Traction on wet grass is the job here: two rear wheels drive a 12.7 kg robotic mower up 15 degree slopes, and each needs a tyre.

- The nylon rim is 92 mm in radius at its outer edge and 91.3 mm at its inner edge, and 42 mm wide. The tyre must not creep on it.
- The axle runs 106 mm above the ground.
- The wheel arch has a radius of 118 mm. Fixed parts start 6 mm inboard of the rim's inner edge. Nothing may stand out past the rim's outer edge.
- Each wheel carries 37 N and turns with up to 8 N m.
- It must turn on the spot without tearing the lawn, and stand years of sun and rain.

Quantity: 100,000 a year.

Creep is settled by the process. The tyre is pressed and cured directly onto the rim, so it can't be fitted loosely. EPDM doesn't stick to nylon by itself, so the rim first gets a coat of rubber-to-nylon bonding agent. At 8 N m the rubber pulls with 8 / 0.092 = 87 N over about 24,000 mm² of rim, which is a negligible shear. A lip also laps about 1 mm over the rim's inner end.

EPDM withstands sun and ozone. The band is 45 mm wide, 3 mm wider than the rim on the inboard side, and about 7.5 mm thick under the tread.

Grip comes from two rows of 24 lugs, 6.5 mm high, which bring the radius to 106 mm. They taper from about 12 mm wide at the root to 10 mm at the tip, and gaps wider than the lugs let grass fall out. The rows are staggered by half a pitch, so one row fills the other's gaps as the wheel rolls. Bevelled shoulders soften turns on the spot.

The mould parts between the rows, and each half draws sideways off its own lugs.

The model, in build123d:

```python
"""Tyre. Two staggered rows of lugs.

z runs outward along the axle from the mower's middle; the rim lies from z = 136 to 178.
"""

from build123d import *

WHEEL_R = AXLE_Z = 106
WHEEL_IN, WHEEL_OUT = 133, 178
TREAD_MID = (WHEEL_IN + WHEEL_OUT) / 2
RIM_BORE, RIM_R, TREAD_R, LUGS = 88, 92, 99.5, 24


def outline(*corners):
    """A closed sketch through corners (u, v), or (u, v, radius) where they are rounded."""
    anticlockwise = sum(a[0] * b[1] - a[1] * b[0] for a, b in zip(corners, corners[1:] + corners[:1])) > 0
    face = Face(Wire.make_polygon([corner[:2] for corner in corners[::1 if anticlockwise else -1]]))
    for u, v, *radius in corners:
        if radius:
            face = face.fillet_2d(radius[0], [face.vertices().sort_by_distance((u, v, 0))[0]])
    return face


def mirrored(*corners):
    """The outline whose half at v > 0 is given."""
    return outline(*corners, *[(u, -v, *radius) for u, v, *radius in corners[::-1]])


def prism(sketch, root, tip, draft=0):
    """The sketch extruded from the height root to the height tip, narrowing by the draft."""
    rise = Vector(0, 0, abs(tip - root))
    solid = Solid.extrude_taper(sketch, rise, draft) if draft else Solid.extrude(sketch, rise)
    return Pos(0, 0, root) * (solid if tip > root else solid.mirror(Plane.XY))


def section(*corners):
    """A half section (radius, z), to be revolved about z."""
    return Plane.XZ * outline(*corners)


RIM_IN, RIM_TAPER, TAB_SEAT = WHEEL_IN + 3, 0.7, WHEEL_OUT - 2

tread = section((RIM_R + 2, WHEEL_IN + 0.6), (RIM_R + 7, WHEEL_IN + 1), (WHEEL_R - 0.6, WHEEL_IN + 5), (WHEEL_R, TREAD_MID),
                (WHEEL_R - 0.6, WHEEL_OUT - 5), (RIM_R + 7, WHEEL_OUT - 1), (RIM_R + 2, WHEEL_OUT - 0.6))
with BuildPart() as lug:
    add(prism(mirrored((RIM_R + 2, 6.6), (WHEEL_R + 2, 4.6)), TREAD_MID, WHEEL_OUT, 2))
    add(Rot(0, 0, 180) * Solid.revolve(tread, 360, Axis.Z), mode=Mode.INTERSECT)
rows = (lug.part, Rot(0, 0, 180 / LUGS) * lug.part.mirror(Plane.XY.offset(TREAD_MID)))
with BuildPart() as tyre:
    revolve(section((RIM_BORE + 2.2, RIM_IN), (RIM_BORE + 2.4, WHEEL_IN), (TREAD_R - 3, WHEEL_IN), (TREAD_R - 0.5, WHEEL_IN + 5), (TREAD_R, TREAD_MID),
                    (TREAD_R - 0.5, WHEEL_OUT - 5), (TREAD_R - 3, WHEEL_OUT), (RIM_R, WHEEL_OUT), (RIM_R, TAB_SEAT), (RIM_R - RIM_TAPER, RIM_IN)))
    add([Rot(0, 0, 360 * k / LUGS) * row for row in rows for k in range(LUGS)])

result = tyre.part
```
